- A hand knob on top of a test machine's column. Turning it sets how far a falling test head can sink: 24 turns for the full range.
- Datum: the upper face of a thrust washer, 24 mm across, lying on a fixed round boss 44 mm in diameter.
- From below, the end of a 10 mm steel rod stands 12 mm above the datum, threaded M10. The knob turns this rod and must never unscrew from it, in either direction.
- The rod hangs from the knob. It carries 51 N when the head rests on its stop, more for a moment as it lands.
- It is turned only with the head raised, against a light friction brake.
- Laboratory air with abrasive card dust.
- 60 a year, in lots of five to ten.

Twenty-four turns call for a knob the fingers can spin, so I make it 46 mm in diameter, just over the boss, and 20 mm high. Twelve flutes, each 1.5 mm deep, give grip. They run 14 mm down from the top and leave a plain band at the bottom.

The rod screws into an M10 hole. The hole is blind, to keep dust off the thread, and 15 mm deep. The rod needs thread up to 12 mm, and even a bottoming tap leaves up to two threads, 3 mm, unfinished; in a hole of 13 mm, full thread might end 2 mm short. Above the hole 5 mm of metal is left, or about 2.5 mm over the drill's point. An M4 set screw enters from the side, 6 mm up and between two flutes, and bears on the rod; without it, turning one way would unscrew the knob. The underside is flat and runs on the washer.

The load of 51 N is small for an M10 thread in aluminium, so 6061 bar will do. The knob is turned and tapped, fluted on the mill and anodised black. In such lots that is cheaper than a mould.

The part in CadQuery (millimetres):

```python
"""Cap. Turns the rod that sets how far the head can sink."""

import cadquery as cq

CAP_D = 46
CAP_H = 20
CAP_THREAD = 12
FLUTES, FLUTE_D, FLUTE_H, FLUTE_CIRCLE = 12, 10, 14, 53

cap = cq.Workplane("XY").circle(CAP_D / 2).extrude(CAP_H).edges("%CIRCLE").chamfer(0.5)

flutes = (
    cq.Workplane("XY", origin=(0, 0, CAP_H))
    .polarArray(FLUTE_CIRCLE / 2, 180 / FLUTES, 360, FLUTES)
    .circle(FLUTE_D / 2)
    .extrude(-FLUTE_H)
)
bore = cq.Workplane("XY").circle(10 / 2).extrude(CAP_THREAD + 3)  # a bottoming tap leaves up to 3 mm unfinished
cross_hole = cq.Workplane("XZ", origin=(0, 0, CAP_THREAD / 2)).circle(4 / 2).extrude(-CAP_D / 2)

result = cap.cut(flutes).cut(bore).cut(cross_hole)
```
